A small 6 V motor drives a greased gear train, and this is the gear on its shaft. Heights are from the motor's front face. The shaft is 1.5 mm, knurled to 1.56, and ends at 4.0 mm; the motor's boss, 5 mm across, rises to 1.0. The driven wheel is brass, module 0.3, 46 teeth, 20°, profile shift -0.4, and lies from 2.55 to 3.85 mm on an axis 8.4 mm away. The reduction must be 4.6 to 1. A fixed hood surrounds the shaft, 4.3 mm inside, with its roof at 4.3 mm. The motor runs at 14,200 rpm and gives 7.5 mN m at stall. We build 15,000 winches a year with one each.

4.6:1 against 46 teeth means 10 teeth. So few would be undercut without a shift; +0.4 all but cures that, matches the wheel's -0.4 and keeps the 8.4 mm centres. The tips come to 3.84 mm, which clears the hood by 0.23 mm a side.

The load is light: 7.5 mN m at a 1.5 mm pitch radius is 5 N. Brass carries that without heat treatment, and it turns and hobs quickly from 4 mm rod.

The bore is 1.45 mm, so the knurl bites 0.11 mm on the diameter. That leaves about 0.5 mm of brass under the tooth roots. The wheel is only 1.3 mm wide, but I make the pinion 2.5 mm long for grip on the shaft. It runs from 1.5 to 4.0 mm, covers the wheel's full width and stays 0.5 mm off the motor's boss. A small countersink leads it onto the shaft.

The model, in FreeCAD:

```python
"""Motor pinion. Origin: the end away from the motor, 4.0 mm from the motor's front face; +Z points toward the motor."""

import FreeCAD as App
import Part
from FreeCAD import Vector
from math import acos, cos, degrees, radians, sin, tan


class Gear:
    def __init__(self, module, teeth, shift, backlash, angle=20):
        self.module = module
        self.teeth = teeth
        self.shift = shift
        self.backlash = backlash
        self.angle = angle


SHIFT = 0.4
PINION_PLAY = 0.02
MOTOR_PINION = Gear(0.3, 10, SHIFT, PINION_PLAY)


def tip_d(gear):
    return gear.module * (gear.teeth + 2 + 2 * gear.shift)


def root_d(gear):
    return gear.module * (gear.teeth - 2.5 + 2 * gear.shift)


GEAR_EDGE = 0.15
MOTOR_PINION_H = 2.5
MOTOR_PINION_BORE = 1.45


def teeth(gear):
    """Involute outline, with a tooth on +x."""
    pitch_r, angle = gear.module * gear.teeth / 2, radians(gear.angle)
    base_r, root_r, tip_r = pitch_r * cos(angle), root_d(gear) / 2, tip_d(gear) / 2
    thickness = gear.module * (radians(90) + 2 * gear.shift * tan(angle)) - gear.backlash

    def half_angle(r):
        roll = acos(min(base_r / r, 1))
        return degrees(thickness / (2 * pitch_r) + tan(angle) - angle - tan(roll) + roll)

    def point(r, turn):
        return Vector(r * cos(radians(turn)), r * sin(radians(turn)), 0)

    def spline(points):
        curve = Part.BSplineCurve()
        curve.interpolate(points)
        return curve.toShape()

    flank = [root_r + (tip_r - root_r) * k / 5 for k in range(6)]
    step = 360 / gear.teeth
    rising = [point(r, -half_angle(r)) for r in flank]
    falling = [point(r, half_angle(r)) for r in reversed(flank)]
    tooth = [
        spline(rising),
        Part.Arc(rising[-1], point(tip_r, 0), falling[0]).toShape(),
        spline(falling),
        Part.Arc(falling[-1], point(root_r, step / 2), point(root_r, step - half_angle(root_r))).toShape(),
    ]
    outline = [edge.rotated(Vector(0, 0, 0), Vector(0, 0, 1), k * step) for k in range(gear.teeth) for edge in tooth]
    return Part.Face(Part.Wire(outline))


gear = MOTOR_PINION
high = MOTOR_PINION_H
bore = MOTOR_PINION_BORE

disc = teeth(gear).extrude(Vector(0, 0, high))
disc = disc.cut(Part.makeCylinder(bore / 2, high))
disc = disc.cut(Part.makeCone(bore / 2, bore / 2 + GEAR_EDGE, GEAR_EDGE, Vector(0, 0, high - GEAR_EDGE)))

result = disc
Part.show(result)
```
